Design the holder for a robot's zoom camera, which tilts together with its servo. All positions are from the tilt axis and the camera's middle.

- Camera: 92 g, 34 mm wide. It reaches from 43 mm ahead to 6 behind, and from 14.5 to 56 mm up.
- Its threads: M2 in each side at 27 and 1 mm ahead, 23 up; M3 in each side at 35 ahead, 48 up, where a lamp's clip is also fixed; two M2 in the underside, 39.5 ahead, 10.5 to each side.
- The servo fills the space below 10 mm up, as far as 37 mm ahead.
- A plate that carries the servo lies against the holder's left side, 18.6 mm from the middle, and shares the M2 side screws there.
- The servo can stall at 1.5 N m. The robot knocks and jolts in dusty, damp places.
- Yearly need: 300.

Threads in both sides and below the camera ask for a channel round it. I laser-cut it from 1.5 mm 5052 aluminium and fold it twice. Outside it is 37.2 mm wide, so it meets the servo's plate at 18.6 mm, and inside it leaves 0.1 mm on each side of the camera.

The base lies from 10 to 11.5 mm up, just over the servo. The camera stands 3 mm above it on two spacers. Their screws come from below, 39.5 mm ahead of the axis, where the heads hang in front of the servo instead of on it.

Stall torque passes from the servo's plate into the left cheek by two M2 screws, 26 mm apart: 1,500 / 26 = 58 N each.

The cheeks rise to 52 mm, high enough for the lamp clips' 3.4 mm holes at 48. They are 48 mm long, slope down toward the rear and have their corners rounded to 2 mm.

The part in FreeCAD (millimetres):

```python
"""Cradle."""

import FreeCAD as App
import Part
from FreeCAD import Vector

SIDES = (-1, 1)
clear_m2 = 2.4
clear_m3 = 3.4
thin_t = 1.5
servo_w = 20
cradle_w, cradle_h, cradle_l, cradle_y, cradle_corner_r = 37.2, 42, 48, -44, 2
cheek_flat_l, cheek_drop = 16, 12
cheek_z = servo_w / 2 + cradle_h
cheek_top = [(cradle_y, cheek_z), (cradle_y + cheek_flat_l, cheek_z), (cradle_y + cradle_l, cheek_z - cheek_drop)]
camera_screws = [(y, 23) for y in (-27, -1)]
foot_x, foot_y = 10.5, -39.5
clip_y = -35
clip_screw_z = 48


def round_bottom_box(w, h, l, z, r):
    """A box along +Y from y = 0, centred on x = 0, with its two long bottom edges rounded."""
    box = Part.makeBox(w, l, h, Vector(-w / 2, 0, z))
    edges = [e for e in box.Edges if e.BoundBox.YLength > l / 2 and abs(e.CenterOfMass.z - z) < 0.01]
    return box.makeFillet(r, edges)


def channel(w, h, t, l):
    """A bent U of outside width w, height h and length l, standing on z = 0."""
    outer = round_bottom_box(w, h, l, 0, 2 * t)
    inner = round_bottom_box(w - 2 * t, h, l, t, t)
    return outer.cut(inner)


def make_cradle():
    """Channel round the camera; its origin lies on the tilt axis."""
    cradle = channel(cradle_w, cradle_h, thin_t, cradle_l)
    cradle.translate(Vector(0, cradle_y, servo_w / 2))

    outline = [(cradle_y + cradle_l, 0), *cheek_top[::-1], (cradle_y, 0)]
    points = [Vector(-cradle_w, y, z) for y, z in outline]
    cheek = Part.Face(Part.makePolygon(points + points[:1])).extrude(Vector(2 * cradle_w, 0, 0))
    corners = [e for e in cheek.Edges if e.BoundBox.XLength > cradle_w]
    cradle = cradle.common(cheek.makeFillet(cradle_corner_r, corners))

    screws = [(y, z, clear_m2) for y, z in camera_screws] + [(clip_y, clip_screw_z, clear_m3)]
    holes = [
        Part.makeCylinder(d / 2, 2 * cradle_w, Vector(-cradle_w, y, z), Vector(1, 0, 0))
        for y, z, d in screws
    ]
    holes += [
        Part.makeCylinder(clear_m2 / 2, thin_t, Vector(s * foot_x, foot_y, servo_w / 2))
        for s in SIDES
    ]
    return cradle.cut(holes)


result = make_cradle()
Part.show(result)
```
